A folded shelf under a cart frame carries a gearmotor, and its front end needs stiffening where the motor passes through. Measured from the shelf's top, below the motor's axis: the axis is 60 mm up, and the motor's 112 mm square flange must pass lengthwise. Two frame beams have their undersides 195 mm up, one from 45 to 95 mm outboard, the other from 10 to 160 mm inboard. The shelf's floor ends 80 mm outboard; its upright's face is 97 mm inboard, with a fold of 10 mm inside radius at its foot. A chain pulls the reducer with up to 3.5 kN, 157 mm outboard and 120 mm up, and tries to twist the shelf. Twenty are made a year.

A full plate across the shelf's end would be stiffest, but the motor is in the way. The gusset is therefore an L that reaches round it, laser cut from 8 mm S235 and welded in.

Its arm is 70 mm deep and spans 177 mm, from the shelf's outboard edge line to the upright, so it ties both beams together. Its leg is 35 mm wide and runs down the upright to the floor. The motor flange clears the leg by 6 mm and the arm by 9.

The inner corner has a 10 mm radius, because the bending concentrates there. A 20 mm chamfer at the leg's foot keeps it off the shelf's fold and leaves 15 mm standing on the floor. The leg is the weakest section, and it works together with the upright it is welded to.

CAD program (FreeCAD, mm):

```python
"""Front gusset. The motor's flange passes under its arm."""

import math

import FreeCAD as App
import Part
from FreeCAD import Vector

FRAME_Z = 380
WORM_Y = -555
WORM_Z = 305
WORM_BASE = 120
SHELF_T = 8
SHELF_R = 10
SHELF_Y = (-635, -450)
GUSSET_LEG, GUSSET_ARM = 35, 70  # the front gusset reaches round the motor, and keeps the chain from twisting the shelf
SHELF_Z = WORM_Z - WORM_BASE

SHELF_FRONT = SHELF_Y[0] - WORM_Y
SHELF_BACK = SHELF_Y[1] - WORM_Y

back = SHELF_BACK - SHELF_T
top = FRAME_Z - SHELF_Z
leg_x = back - GUSSET_LEG
arm_y = top - GUSSET_ARM

outline = Part.makePolygon([
    Vector(leg_x, arm_y - SHELF_R, 0),
    Vector(leg_x, 0, 0),
    Vector(back - 2 * SHELF_R, 0, 0),
    Vector(back, 2 * SHELF_R, 0),
    Vector(back, top, 0),
    Vector(SHELF_FRONT, top, 0),
    Vector(SHELF_FRONT, arm_y, 0),
    Vector(leg_x - SHELF_R, arm_y, 0),
])

# rounded inner corner between the arm and the leg
d = SHELF_R * (1 - math.sqrt(0.5))
corner = Part.Arc(
    Vector(leg_x - SHELF_R, arm_y, 0),
    Vector(leg_x - d, arm_y - d, 0),
    Vector(leg_x, arm_y - SHELF_R, 0),
).toShape()

profile = Part.Face(Part.Wire(outline.Edges + [corner]))
result = profile.extrude(Vector(0, 0, SHELF_T))
Part.show(result)
```
